This piece carries and aligns one disc drive of a window robot. Datum: disc axis x = y = 0, chassis floor z = 0; mm.

1. Hub bearing 37 x 7 on the axis, z 0 to 7, pushed up by 28 N.
2. Gear pins 3 x 24 from z 1, at (10.8, 34.9) and (28.4, 26.3). Their gears' hubs start at z 6.7 and 11.5; the first gear's teeth reach down to z 3.5 round a hollow 9.1 across. Side load up to 113 N, shared with the lid.
3. Output gear 58 across, z 3.5 to 11.
4. Motor axis x 43.8, z 20, along y; face at y 11, nose 10 across, two M2.5 screws 16 apart.
5. Worm bearing 6 x 3 on that axis, y 33 to 36; thrust 32 N both ways. It arrives fitted to the motor.
6. Lid seats at z 11.6, screwed at (-12, 32.5) and (58, 23.5). Its hood over worm and gears has its ceiling at z 25.5 and, toward the motor, an open end 22.4 wide, which this piece closes.
7. Chassis spigots 4.3 across, from z 10, at (±23.2, -26), (-21.5, 27), (33, 49). The drive must float slightly on them until the air duct over both drives has set its place; then 2.6 mm screws go down through the ears into them.
8. Chassis wall 65 from the axis; battery beyond x -33.
9. Greased. 120,000 a year.

Gear centres stay true only if one piece sets them all, so bearing, pins and motor share a single moulding. PA6-GF30 is stiff enough for the tooth loads and stands the grease. Walls are 1.6 mm.

The hub bearing enters from below against a shoulder, which takes the 28 N. Nine crush ribs, 0.1 mm tight a side, take up moulding scatter. The pins press into bosses, 5.5 and 10.3 mm deep.

Motor, worm and end bearing arrive as one unit, so their seats are cradles open upward and the unit drops in. The end bearing sits between two 1.3 mm walls that take thrust both ways. The motor screws to a 2 mm wall, whose face and holes are formed by the tool's one slide.

Two hollow 4 mm dowels place the lid and take its screws. The ears have 4.6 mm holes over the 4.3 mm spigots, which gives 0.15 mm of float all round.

The model, in CadQuery:

```python
"""Gear case. One moulding sets every centre: the hub's bearing, both pins, the motor's nose and the worm's bearing.

The chassis's floor is at z = 15 here, so every z is 15 mm more than in the brief.
"""

from math import acos, atan2, cos, hypot, radians, sin, tan
import cadquery as cq

DRAFT = 1
LEAST_DRAFT = 0.6
CORNER_R = 0.8
SCREW, SMALL_SCREW, HUB_SCREW = 2.6, 2.2, 2.9  # thread-forming screws
PILOT = {SCREW: 2.05, SMALL_SCREW: 1.75, HUB_SCREW: 2.3}
PLAY = 0.15
Z_FLOOR = 15
BEARING_D = 37
BEARING_W = 7
CRUSH = 0.1
CRUSH_RIBS, CRUSH_R = 9, 0.6
FINE = 0.7
MEDIUM = 0.8
COARSE = 1
OUTPUT_TEETH, MIDDLE_TEETH, WHEEL_TEETH, PINION_TEETH = 56, 32, 32, 17
WORM_PITCH_D = 8.4
WORM_L = 14
WORM_Y = 16.5
WORM_NOSE = (3.4, 2.5)
MOTOR_X, MOTOR_Y, Z_MOTOR, MOTOR_WALL, MOTOR_WALL_W = 43.8, 11, 35, 2, 22
MOTOR_NOSE = 10
MOTOR_HOLES = 16
MOTOR_SCREW = 2.5
END_D, END_W, END_Y, END_WALL = 6, 3, WORM_Y + WORM_L + WORM_NOSE[1], 1.3  # ball bearing 692 on the shaft's end: between worm and clip it takes the thrust both ways
CIRCLIP_D = 4
WHEEL_AT = (MOTOR_X - (WORM_PITCH_D + FINE * WHEEL_TEETH) / 2, 26.3)
LAST_SPAN, FIRST_SPAN = COARSE * (OUTPUT_TEETH + PINION_TEETH) / 2, MEDIUM * (MIDDLE_TEETH + PINION_TEETH) / 2
MIDDLE_TURN = atan2(WHEEL_AT[1], WHEEL_AT[0]) + acos((hypot(*WHEEL_AT) ** 2 + LAST_SPAN**2 - FIRST_SPAN**2) / (2 * hypot(*WHEEL_AT) * LAST_SPAN))
MIDDLE_AT = (LAST_SPAN * cos(MIDDLE_TURN), LAST_SPAN * sin(MIDDLE_TURN))
Z_MIDDLE_HUB = 21.7
Z_STEP = 26.5
PIN_D = 3
PIN_PRESS = 0.03
Z_PIN = 16
END_PLAY = 0.2
CASE_R = 31.3
CASE_WALL = 1.6
Z_CASE = 26.6
Z_HOOD = 42
HOOD_WALL = 1.5
HOOD = [(MOTOR_X - 13.2, MOTOR_Y + 3, 3), (MOTOR_X + MOTOR_WALL_W / 2, MOTOR_Y + 3, 3), (MOTOR_X + 1.5, END_Y + 2.5, 5.7), (*MIDDLE_AT, 15.7), (*WHEEL_AT, 14)]
CASE_EARS = [((-23.2, -26), (-19.4, -21.8)), ((23.2, -26), (19.4, -21.8)), ((-21.5, 27), (-18, 22.6)), ((33, 49), (31.5, 43.5))]  # screw, root
LID_EARS = [((-12, 32.5), (-10.4, 28.2)), ((58, 23.5), (53, 21.9))]  # the lid's own screws stand in hollow dowels
CASE_SCREWS, LID_SCREWS, EAR_R, SPIGOT_D = [screw for screw, _ in CASE_EARS], [screw for screw, _ in LID_EARS], 3.4, 4.3
DOWEL_D = 4
DOWEL_H = 1.3
DOWEL_PLAY = 0.05


def lean(height, draft=DRAFT):
    return abs(height) * tan(radians(draft))


def outline(circles, z, grow=0):
    """A belt laid anticlockwise round circles (x, y, r), at height z."""
    rings = [(cq.Vector(x, y, z), r + grow) for x, y, r in circles]
    if len(rings) == 1:
        return cq.Wire.makeCircle(rings[0][1], rings[0][0], cq.Vector(0, 0, 1))
    runs = []
    for (a, ra), (b, rb) in zip(rings, rings[1:] + rings[:1]):
        way = b - a
        turn = atan2(way.y, way.x) - acos((ra - rb) / way.Length)
        out = cq.Vector(cos(turn), sin(turn), 0)
        runs.append((a + out * ra, b + out * rb, cq.Vector(-sin(turn), cos(turn), 0)))
    edges = []
    for (start, end, way), (onward, _, _) in zip(runs, runs[1:] + runs[:1]):
        edges.append(cq.Edge.makeLine(start, end))
        edges.append(cq.Edge.makeTangentArc(end, way, onward))
    return cq.Wire.assembleEdges(edges)


def oblong(width, length, r, x=0, y=0):
    """Corner circles of a rounded rectangle."""
    return [(x + sx * (width / 2 - r), y + sy * (length / 2 - r), r) for sx, sy in ((1, -1), (1, 1), (-1, 1), (-1, -1))]


def spanning(x0, x1, y0, y1, r):
    return oblong(x1 - x0, y1 - y0, r, (x0 + x1) / 2, (y0 + y1) / 2)


def disc(r, x=0, y=0):
    return [(x, y, r)]


def bar(a, b, thickness):
    return [(*a, thickness / 2), (*b, thickness / 2)]


def drafted(circles, z0, z1, grow=0, draft=DRAFT):
    """A pad, rib or pocket that has its outline at z0 and narrows toward z1."""
    ends = [outline(circles, z0, grow), outline(circles, z1, grow - lean(z1 - z0, draft))]
    return cq.Workplane(obj=cq.Solid.makeLoft(ends, True))


def dished(circles, z0, z1, r, grow=0):
    """A drafted cup or pocket whose edge at z1, its low end, is rounded."""
    return drafted(circles, z0, z1, grow).faces("<Z").edges().fillet(r)


def revolved(*profile):
    """A half section of points (r, z), turned about Z."""
    return cq.Workplane("XZ").polyline(profile).close().revolve(360, (0, 0, 0), (0, 1, 0))


def hole(d, mouth, bottom, lead=0.3, draft=0):
    """A cored hole with a lead-in at its mouth; with draft, d is its size half way down."""
    step, half = lead if bottom > mouth else -lead, lean(bottom - mouth, draft) / 2
    return revolved((0, mouth), (d / 2 + half + lead, mouth), (d / 2 + half, mouth + step), (d / 2 - half, bottom), (0, bottom))


def crush_ribs(r, mouth, end):
    """Ribs round a bearing's seat, their axes at r; they take up the moulding's scatter."""
    rib = revolved((0, mouth), (CRUSH_R / 2, mouth), (CRUSH_R, mouth + 1), (CRUSH_R, end), (0, end)).val()
    return cq.Workplane("XY").polarArray(r, 0, 360, CRUSH_RIBS).eachpoint(lambda place: rib.moved(place))


def foot(r, x=0, y=0):
    """Selects the edges on the case's floor within r of a boss's axis."""
    return cq.selectors.BoxSelector((x - r, y - r, floor - 0.1), (x + r, y + r, floor + 0.1), boundingbox=True)


Z_HOOD_CEILING = Z_HOOD - HOOD_WALL
END_POCKET = oblong(END_D, END_W, 0.1, MOTOR_X, END_Y + END_W / 2)


def worm_axis(y):
    """A workplane across the worm's axis, its own y upward."""
    return cq.Workplane(cq.Plane((MOTOR_X, y, Z_MOTOR), (-1, 0, 0), (0, 1, 0)))


def cradle(d, y0, y1):
    """A round seat on the worm's axis, open upward, with a lead-in."""
    r = d / 2
    return (
        worm_axis(y0)
        .moveTo(r, 0)
        .lineTo(r, 1.2)
        .lineTo(r + 0.4, 2.4)
        .lineTo(r + 0.6, 8)
        .lineTo(-r - 0.6, 8)
        .lineTo(-r - 0.4, 2.4)
        .lineTo(-r, 1.2)
        .lineTo(-r, 0)
        .threePointArc((0, -r), (r, 0))
        .close()
        .extrude(y1 - y0)
    )


floor, seat = Z_FLOOR + CASE_WALL, Z_FLOOR + BEARING_W
wall_x, wall_y = (MOTOR_X - MOTOR_WALL_W / 2, MOTOR_X + MOTOR_WALL_W / 2), (MOTOR_Y, MOTOR_Y + MOTOR_WALL)

case = dished(disc(CASE_R), Z_CASE, Z_FLOOR, CORNER_R + CASE_WALL)
case = case.union(dished(HOOD, Z_CASE, Z_FLOOR, CORNER_R + CASE_WALL))
for screw, root in CASE_EARS:
    ear = cq.Solid.extrudeLinear(outline(bar(screw, root, 2 * EAR_R), Z_CASE - CASE_WALL), [], cq.Vector(0, 0, CASE_WALL))
    case = case.union(cq.Workplane(obj=ear))
for screw, root in LID_EARS:
    case = case.union(drafted(bar(screw, root, DOWEL_D + 0.8), Z_CASE, Z_CASE - 6.5))
for shape in (disc(CASE_R), HOOD):
    case = case.cut(dished(shape, Z_CASE, floor, CORNER_R, -CASE_WALL))

# the motor's wall, whose face has no draft
motor_side = cq.Workplane("XY", origin=(MOTOR_X, MOTOR_Y, Z_CASE)).box(MOTOR_WALL_W + 2, 2 * MOTOR_WALL, 40, centered=(True, False, True))
motor_wall = drafted(spanning(*wall_x, wall_y[0] - 1, wall_y[1], 0.3), Z_CASE, Z_HOOD_CEILING - 0.2, 0.08, LEAST_DRAFT).intersect(motor_side)
case = (
    case.union(motor_wall)
    .union(drafted(spanning(*wall_x, wall_y[0] + 1, wall_y[1], 0.3), Z_CASE, floor, 0.08, -LEAST_DRAFT))
    .cut(cradle(MOTOR_NOSE + DOWEL_PLAY, wall_y[0] - 1, wall_y[1] + 0.5))
    .cut(worm_axis(MOTOR_Y - 1).rarray(MOTOR_HOLES, 1, 2, 1).circle(MOTOR_SCREW / 2 + 0.1).extrude(MOTOR_WALL + 1.5))
)

# the tower of the worm's bearing, hollowed from below
tower_core = drafted(oblong(END_D, END_W, 0.8, MOTOR_X, END_Y + END_W / 2), Z_FLOOR, Z_MOTOR - END_D / 2 - 1.5, 0.1)
case = (
    case.union(drafted(END_POCKET, Z_MOTOR + 2.4, floor, END_WALL, -LEAST_DRAFT))
    .cut(tower_core)
    .cut(cradle(END_D, END_Y - DOWEL_PLAY / 2, END_Y + END_W + DOWEL_PLAY / 2))
    .cut(cradle(CIRCLIP_D + 0.7, END_Y - END_WALL - 0.5, END_Y + END_W + END_WALL + 0.5))
)

# the hub's bearing
case = (
    case.union(drafted(disc(BEARING_D / 2 + 2.1), floor, seat + 1.3))
    .edges(foot(BEARING_D / 2 + 2.5))
    .fillet(CORNER_R)
    .cut(cq.Workplane("XY", origin=(0, 0, seat)).circle(BEARING_D / 2 - 1.5).extrude(1.3))
    .cut(hole(BEARING_D + 2 * PLAY, Z_FLOOR, seat, 0.3, LEAST_DRAFT))
    .union(crush_ribs(BEARING_D / 2 - CRUSH + CRUSH_R, Z_FLOOR + 0.5, seat))
)

# the pins' bosses
for at, top in ((MIDDLE_AT, Z_MIDDLE_HUB - END_PLAY), (WHEEL_AT, Z_STEP - END_PLAY)):
    case = (
        case.union(drafted(disc(3.2, *at), top, floor, draft=-DRAFT))
        .edges(foot(4, *at))
        .fillet(CORNER_R)
        .cut(hole(PIN_D - PIN_PRESS, top, Z_PIN).translate((*at, 0)))
    )

# the drive floats on the chassis's spigots until the duct has set its place
case = case.cut(cq.Workplane("XY", origin=(0, 0, Z_CASE - CASE_WALL)).pushPoints(CASE_SCREWS).circle(SPIGOT_D / 2 + PLAY).extrude(CASE_WALL))

top = Z_CASE + DOWEL_H - 0.1
dowel = revolved((0, Z_CASE), (DOWEL_D / 2, Z_CASE), (DOWEL_D / 2, top - 0.3), (DOWEL_D / 2 - 0.3, top), (0, top))
pilot = hole(PILOT[SMALL_SCREW], top, Z_CASE - 5.7, 0.1, LEAST_DRAFT)
for at in LID_SCREWS:
    case = case.union(dowel.translate((*at, 0))).cut(pilot.translate((*at, 0)))

result = case
```
